This is a folding propeller blade that turns clockwise seen from above; 2,400 a year. Its datum is the pivot, 27 mm from the rotor's axis, at mid-height of the blade's eye. A bronze sleeve, 10 mm outside and 12 long, is bonded into the eye and turns on a 6 mm pin. The hub leaves 12 mm of height there, and a fixed block begins 12 mm inboard of the pivot. The motor's top lies 12.8 mm below the datum, and the folded blade passes over it. The next rotor's axis is 638 mm from this one, and tips must never meet. Each blade lifts 20 N in hover and 55 N at 6,200 rpm. Allow for 2.5 kN of outward pull from its own mass. It works in spray and sun.

A twisted, tapering shape in thousands calls for a mould. PA6-GF30 is used, with the fibres along the blade.

The blade is 278 mm long from the pivot. That makes a 610 mm rotor and leaves 28 mm between neighbouring tips. The chord is about 53 mm at its widest and narrows towards the tip. The pitch falls from about 15 degrees near the root to 8 near the tip, as the speed rises outward. Thickness drops from 4.7 mm at 61 mm out to 1.9 at the tip, which keeps mass and pull down.

The eye is 22 mm across and 12 high, with a 10.1 mm bore for the bonded sleeve. Its section of 140 mm² takes 2.5 kN at 18 MPa, or 46 at the bore's edge, well below what moist glass-filled nylon bears. Three 2 mm slots from below core the thick root, so that it cools evenly and does not sink.

CAD program (build123d, mm):

```python
"""Clockwise blade."""

from functools import cache
from math import sqrt
from build123d import *

DRAFT = 1
BLADE_T = 12
BLADE_EYE_R = 11
ROOT_SLOTS, ROOT_SLOT_W, ROOT_SLOT_Z = [(6, 11, -6), (7.5, 22, 0.2), (6, 22, 6.4)], 2, 0.8  # they core the root from below: from x, to x, at y
BLADE_BORE = 10.1
BLADE_ROWS = [(5, 9, 0, -9, 0, 9), (9, 10.8, 0, -10.8, 0, 9), (14, 14, 0.4, -13.6, -1.2, 8), (20, 18, 1.2, -18.4, -3.6, 6.6),
              (28, 20.5, 2.5, -24.5, -7, 5.8), (43, 21, 4, -30, -9.4, 4.9), (61, 21, 4.6, -30, -9.2, 4.6), (81, 20.2, 5.1, -28.8, -7.2, 4.3),
              (103, 19.3, 5.5, -27, -5, 4), (129, 18.2, 5.9, -24.5, -3, 3.7), (159, 17, 6.2, -21, -1, 3.4), (193, 15, 6.5, -17, 1, 3),
              (223, 13.3, 6.5, -14, 2.3, 2.6), (247, 12, 6.5, -11.8, 3.1, 2.3), (263, 11, 6.5, -10.4, 3.6, 2.1), (271, 10, 6.4, -9.4, 3.8, 2),
              (276, 7.4, 6.1, -7, 4.2, 1.8), (278, 4, 5.7, -3.8, 4.6, 1.6)]


def outline(points, plane=Plane.XY):
    """A sketch with these corners; a third number rounds that corner."""
    with BuildSketch(plane) as sketch:
        with BuildLine():
            Polyline([p[:2] for p in points], close=True)
        make_face()
        for x, y, r in (p for p in points if len(p) == 3):
            fillet(sketch.vertices().sort_by_distance((x, y, 0))[0], r)
    return sketch.sketch


def turned(points):
    """A body of revolution about z, from its half section (radius, z)."""
    section = outline(points, Plane.XZ)
    with BuildPart() as part:
        revolve(section, Axis.Z)
    return part.part


def blade_section(row, hand):
    """A cambered aerofoil with a blunt trailing edge."""
    x, lead_y, lead_z, trail_y, trail_z, thick = row
    camber = min(0.03 * (lead_y - trail_y), max(x - 10, 0) * 0.06)

    def point(s, side):
        half = thick / 2 * sqrt(s) * (1 - s) / 0.385 + max(0.4, 1.6 - x / 12) * s
        return x, hand * (lead_y + (trail_y - lead_y) * s), lead_z + (trail_z - lead_z) * s + 4 * camber * s * (1 - s) + side * half

    shares = (0.02, 0.08, 0.2, 0.4, 0.7, 1)
    points = [point(s, 1) for s in shares[::-1]] + [point(0, 0)] + [point(s, -1) for s in shares]
    return Face(Wire([Edge.make_spline(points, parameters=list(range(13))), Edge.make_line(points[-1], points[0])]))


def root_slots(hand):
    with BuildPart() as part:
        with BuildSketch(Plane.XY.offset(ROOT_SLOT_Z)):
            for start, end, y in ROOT_SLOTS:
                with Locations(((start + end) / 2, hand * y)):
                    SlotOverall(end - start, ROOT_SLOT_W)
        extrude(amount=BLADE_T, dir=(0, 0, -1), taper=-DRAFT)
    return part.part


@cache
def make_blade(hand=1):
    """Hand 1 turns counter-clockwise, seen from above."""
    sections, slots = [blade_section(row, hand) for row in BLADE_ROWS], root_slots(hand)
    eye = turned([(0, -BLADE_T / 2), (BLADE_EYE_R - 0.2, -BLADE_T / 2, 1), (BLADE_EYE_R, 0), (BLADE_EYE_R - 0.2, BLADE_T / 2, 1), (0, BLADE_T / 2)])
    with BuildPart() as part:
        loft(sections)
        add(eye)
        Cylinder(BLADE_BORE / 2, BLADE_T, mode=Mode.SUBTRACT)
        add(slots, mode=Mode.SUBTRACT)
    return part.part


result = make_blade(-1)
```
